Design the rocking beam that joins a cart's drive wheel to the front castor on the same side. One design should serve left and right; 600 a year. Distances are ahead of the axle and above the ground.

- Gearmotor at 0, 62.5 up: 32 mm pilot, four M5 on a 44 mm circle at 45 degrees. The wheel's middle is 23 mm outboard of your middle plane and carries up to 225 N.
- Pivot tube with a 20 mm spigot: 85 ahead, 52 up.
- Castor pad, 68 mm square, its middle 200 ahead and its top face 74 up, with a slot 24.2 x 4.2 mm along the beam. It carries up to 165 N.
- A chassis plate, its top 33 up, reaches from 142 ahead to 50 behind. The beam must land on it when the wheel has dropped 2 degrees or risen 3.
- A shelf 92 up covers everything from 162 ahead forward.

Dry floors indoors.

A flat plate serves either side, with tube and gearmotor put in from the opposite face, so I use 4 mm S235, laser cut, with no bends.

Its weak direction is twist, because the wheel stands 23 mm outboard: 225 x 23 = 5.2 N m. Over the 85 mm to the pivot a 4 mm plate some 57 mm high twists by about 0.3 degrees; 3 mm would give about 0.6. In plain bending at the pivot's hole, 225 N x 85 mm makes about 16 MPa.

The lower edge does the work of stops. Two short flats are cut at the angles they have at the ends of travel, one near the front for 3 degrees up and one at the tail for 2 degrees down, so each lands flat on the chassis.

The top is 92.5 mm up and slopes down towards the nose, which keeps it below the shelf as it rocks. The nose sits on the castor pad with a 24 mm tab in its slot, and a step butts against the pad's rear edge.

The part in FreeCAD (millimetres):

```python
"""Motor carrier. A beam with the gearmotor at one end, a front castor at the other and the pivot between them. It is flat and serves either side. y runs from the axle to the rear, so what lies ahead is negative; z is the height above the ground."""

import math
import FreeCAD as App
import Part
from FreeCAD import Vector

SILL = 33  # top of the chassis plate above the floor
TAB_PLAY = 0.2  # between the pivot tube's spigot and its hole
CLEAR = {3: 3.4, 4: 4.5, 5: 5.5, 6: 6.6}
CASTOR_Y = 200
CASTOR_HIGH = 70
WHEEL = 125
PILOT = 32
MOTOR_CIRCLE = 44
AXLE_Z = WHEEL / 2
PIVOT_Y, PIVOT_Z = -85, 52  # between drive wheel and front castor: its place sets their shares of the load
DROOP, RISE = 2, 3  # degrees by which the drive wheel's end may rock down and up
CARRIER_SHEET, CARRIER_HIGH, CARRIER_CORNER = 4, 30, 10  # its height is above the axle
CARRIER_NOSE, CARRIER_RIDGE_Y = (-228, 5), -100  # the nose's place, and its height on the castor pad
HEEL_Y, TOE_Y = (34, 48), (-137, -122)  # flats that land on the chassis at the ends of the travel
CASTOR_PAD = 68
CASTOR_PAD_TAB = (24, 3.5)
CASTOR_PAD_STEP = 6
TUBE_SPIGOT = 20
LEAD_IN = 0.5
MOTOR_HOLES = [(MOTOR_CIRCLE / 2 * math.cos(a), MOTOR_CIRCLE / 2 * math.sin(a)) for a in map(math.radians, range(45, 360, 90))]


def landing(y, angle):
    """The point of the carrier's lower edge that meets the chassis when it has rocked so far."""
    a = math.radians(angle)
    return y, PIVOT_Z + (SILL - PIVOT_Z - (y - PIVOT_Y) * math.sin(a)) / math.cos(a)


def hole(y, z, radius):
    """A cutter through the sheet."""
    return Part.makeCylinder(radius, CARRIER_SHEET + 2, Vector(-CARRIER_SHEET / 2 - 1, y, z), Vector(1, 0, 0))


top, seat, step = AXLE_Z + CARRIER_HIGH, CASTOR_HIGH + CARRIER_SHEET, CASTOR_PAD / 2 - CASTOR_Y
nose, tail = CARRIER_NOSE[0], HEEL_Y[1]
rounded = [(tail, AXLE_Z), (tail - CARRIER_HIGH, top), (CARRIER_RIDGE_Y, top)]

# the tab under the castor pad, with its lead-in
tab_front, tab_rear = -CASTOR_Y - CASTOR_PAD_TAB[0] / 2, -CASTOR_Y + CASTOR_PAD_TAB[0] / 2
tab_end = seat - CASTOR_PAD_TAB[1]
tab = [(tab_front, seat), (tab_front, tab_end + LEAD_IN), (tab_front + LEAD_IN, tab_end),
       (tab_rear - LEAD_IN, tab_end), (tab_rear, tab_end + LEAD_IN), (tab_rear, seat)]

outline = [*[landing(y, RISE) for y in TOE_Y], *[landing(y, -DROOP) for y in HEEL_Y], *rounded,
           (nose, seat + CARRIER_NOSE[1]), (nose, seat), *tab, (step, seat), (step, CASTOR_HIGH - CASTOR_PAD_STEP)]
points = [Vector(-CARRIER_SHEET / 2, y, z) for y, z in outline]
carrier = Part.Face(Part.makePolygon(points + points[:1])).extrude(Vector(CARRIER_SHEET, 0, 0))

corners = [e for e in carrier.Edges
           if any(e.CenterOfMass.distanceToPoint(Vector(0, y, z)) < 0.01 for y, z in rounded)]
carrier = carrier.makeFillet(CARRIER_CORNER, corners)

holes = [hole(PIVOT_Y, PIVOT_Z, (TUBE_SPIGOT + TAB_PLAY) / 2), hole(0, AXLE_Z, PILOT / 2 + 0.1)]
holes += [hole(y, AXLE_Z + z, CLEAR[5] / 2) for y, z in MOTOR_HOLES]
carrier = carrier.cut(holes)

result = carrier
Part.show(result)
```
